- Five keys on a robot arm's wrist, pressed in thin gloves while the arm is guided by hand.
- Origin: top of the switch board, on the cap's axis.
- Switches: one in the middle and four on a 28 mm circle, 2.5 mm high.
- Cap: its roof's inner face is at 7 mm and the roof is 2.5 mm thick. Above each switch is a round window, 11.6 mm wide inside and 11.4 outside.
- Two bosses, 4.8 to 5.1 mm across, run from roof to board on a 36 mm circle at 45° and 225°.
- The board is 46 mm across; the cap is 50 mm wide inside at the roof.
- The windows must keep out dust and splashes.
- Needed: 300 a year.

Five keys, five springs and a seal can be one piece of silicone, pressed in a mould. It stays soft and needs no other fastening than the board that traps it.

The keys are 11 mm across, which a gloved finger finds, and stand 1.8 mm above the cap as moulded, about 1.1 mm once the board is screwed on. They have 0.3 mm of room in the windows. All hang on one 1.2 mm web that bends when a key is pressed. Under each key a pin, 3 mm wide at its tip, ends 1 mm above its switch as moulded, about 0.3 mm once the board is screwed on.

A skirt about 1 mm thick stands on the board and holds the web up under the roof. Round its top runs a bead 0.8 mm high, which the board squeezes against the roof. It seals all five windows at once. The two holes for the bosses are 4.8 mm, tight enough to close on them.

Pins and keys allow for the squeeze. The skirt is 7 mm high and 1.05 mm thick, the bead 0.8 mm high and on average 0.7 mm wide, so the skirt gives 5.8 times as much as the bead. It takes about 0.7 mm of the 0.8 mm squeeze, and the web sinks with it. With a gap of only 0.2 mm as moulded, the web would sink 0.5 mm further than the pins allow, and the keys would press on their switches at rest. Even if the web sinks by the whole 0.8 mm, a gap of 0.2 mm and a key height of 1 mm are left.

The model, in OpenSCAD:

```openscad
// Keypad. Five teaching keys on one web, whose skirt stands on the key board

$fn = 96;
eps = 0.01;

CAP_WALL = 3;
KEYS = 4;
KEY_PCD = 28;
KEY_D = 11;
KEYPAD_D = 44;
KEY_BOARD_PCD = 36;
KEY_BOARD_DROP = 7;

// Gap and height of the keys are as moulded; the web sinks by most of the squeeze, which both lose.
KEY_SWITCH_H = 2.5;
KEY_GAP = 1;
KEY_PROUD = 1.8;
KEYPAD_WEB = 1.2;
KEYPAD_SQUEEZE = 0.8;

KEY_H = CAP_WALL - 0.5 + KEY_PROUD;
KEY_TAPER = 0.2;
KEY_FILLET = 0.5;

// Places on a bolt circle
module ring(pcd, count, z, start = 0) {
    for (k = [0 : count - 1])
        rotate([0, 0, start + 360 * k / count])
            translate([pcd / 2, 0, z])
                children();
}

module key_places(z) {
    translate([0, 0, z]) children();
    ring(KEY_PCD, KEYS, z) children();
}

// A tapered key with a rounded top edge, its foot sunk into the web
module key() {
    draft = atan(KEY_TAPER / KEY_H);
    x = KEY_D / 2 - KEY_TAPER + KEY_FILLET * tan(draft) - KEY_FILLET / cos(draft);
    arc_steps = 10;
    rotate_extrude()
        polygon(concat(
            [[0, -eps], [KEY_D / 2, -eps], [KEY_D / 2, 0]],
            [for (k = [0 : arc_steps])
                let (a = draft + (90 - draft) * k / arc_steps)
                [x + KEY_FILLET * cos(a), KEY_H - KEY_FILLET + KEY_FILLET * sin(a)]],
            [[0, KEY_H]]
        ));
}

module keypad_skin() {
    bead = KEY_BOARD_DROP + KEYPAD_SQUEEZE;  // seals on the cap's roof
    rotate_extrude()
        polygon([
            [0, 0],
            [KEYPAD_D / 2 + 0.3, 0],
            [KEYPAD_D / 2, KEY_BOARD_DROP],
            [KEYPAD_D / 2 - 0.3, bead],
            [KEYPAD_D / 2 - 0.7, bead],
            [KEYPAD_D / 2 - 1, KEY_BOARD_DROP],
            [0, KEY_BOARD_DROP]
        ]);
    key_places(KEY_BOARD_DROP) key();
}

module keypad_room() {
    roof = KEY_BOARD_DROP - KEYPAD_WEB;
    difference() {
        translate([0, 0, -eps])
            cylinder(h = roof + eps, r1 = KEYPAD_D / 2 - 0.8, r2 = KEYPAD_D / 2 - 1);
        key_places(KEY_SWITCH_H + KEY_GAP)
            cylinder(h = roof - KEY_SWITCH_H - KEY_GAP + eps, r1 = 1.5, r2 = 2);
    }
    ring(KEY_BOARD_PCD, 2, roof - eps, 45)
        cylinder(h = KEYPAD_WEB + 2 * eps, r = 2.4);  // tight on the cap's bosses
}

difference() {
    keypad_skin();
    keypad_room();
}
```
